A floor-standing robot arm needs a flat footing between its cast base and a concrete floor. Measure from the arm's vertical axis, with 0° forward.

- The base's foot is 400 mm across. Six M12 screws come down through 20 mm of it on a 344 mm circle, at 30° and every 60°.
- Two 10 mm locating pins, 28 mm long, stand on the same circle at 120° and 300°.
- Six M16 floor anchors sit in bays of the foot, on a 430 mm circle at the screws' angles.
- Before installation, screws on a 118 mm circle are driven from below; their seating face is 145 mm across.
- A thin two-part skirt closes round the footing at 235 mm radius. Its M5 screws point inward, 13 mm above the floor, at ±15°, ±75° and ±135°.
- Load: 230 kg, 2,100 N m of tipping in a hard stop and 1,960 N m of twist.
- Indoors, on a floor that is mopped. 120 a year.

The footing is a flat disc, so I cut it from 25 mm S235 plate by plasma and make the holes in a jig. A casting would need a pattern and still need facing.

The 470 mm diameter lets the skirt rest on the rim. A 170 mm opening clears the 145 mm screw face and leaves room for a driver.

The thickness serves three joints. An M12 × 35 screw gets 15 mm of thread after passing the foot, the pins get 14 mm, and the M5 holes fit into the edge near mid-height. Tipping pulls about 2 × 2,100 / (6 × 0.215) = 3.3 kN on the worst anchor.

The anchor holes are 17.5 mm and leave 11 mm to the rim. The M5 holes lie 15° away from them, so the two never meet. Both pin holes are reamed. Paint protects the plate from mop water.

CAD program (OpenSCAD, mm):

```openscad
// Floor plate.

$fn = 96;

PITCH_M5 = 0.8;    // ISO 261 coarse thread
CLEAR_M16 = 17.5;  // ISO 273 clearance hole
eps = 0.01;

// Places children on a bolt circle; they straddle x unless start says otherwise.
module ring(d, count, start = undef) {
    first = is_undef(start) ? 180 / count : start;
    for (k = [0 : count - 1])
        rotate([0, 0, first + 360 * k / count])
            translate([d / 2, 0, 0])
                children();
}

// A plain hole through a plate that stands on z = 0.
module through_hole(d, thick) {
    translate([0, 0, -eps])
        cylinder(d = d, h = thick + 2 * eps);
}

// A blind thread from z = 0 down, with its core drilled three pitches deeper.
module tapped(d, pitch, depth) {
    core_depth = depth + 3 * pitch;
    translate([0, 0, -depth])
        cylinder(d = d, h = depth + eps);
    translate([0, 0, -core_depth])
        cylinder(d = d - pitch, h = core_depth);
}

PLATE_D = 470;
PLATE_THICK = 25;
PLATE_OPENING = 170;  // the screws of axis 1 are driven through the opening
ANCHORS_D = 430;
FOOT_D = 344;         // bolt circle of the foot's screws and dowels
SKIRT_SCREW_Z = 13;   // height
SKIRT_SCREWS = [15, 75, 135];  // angles to each side round the plate

module skirt_screw_places(radius, sides = [1, -1]) {
    for (side = sides, angle = SKIRT_SCREWS)
        rotate([0, 0, side * angle])
            translate([radius, 0, SKIRT_SCREW_Z])
                rotate([0, 90, 0])
                    children();
}

module plate() {
    difference() {
        cylinder(d = PLATE_D, h = PLATE_THICK, $fn = 360);
        through_hole(PLATE_OPENING, PLATE_THICK, $fn = 360);
        ring(ANCHORS_D, 6) through_hole(CLEAR_M16, PLATE_THICK);
        ring(FOOT_D, 6) through_hole(12, PLATE_THICK);
        ring(FOOT_D, 2, 120) through_hole(10, PLATE_THICK);
        skirt_screw_places(PLATE_D / 2) tapped(5, PITCH_M5, 11);
    }
}

plate();
```
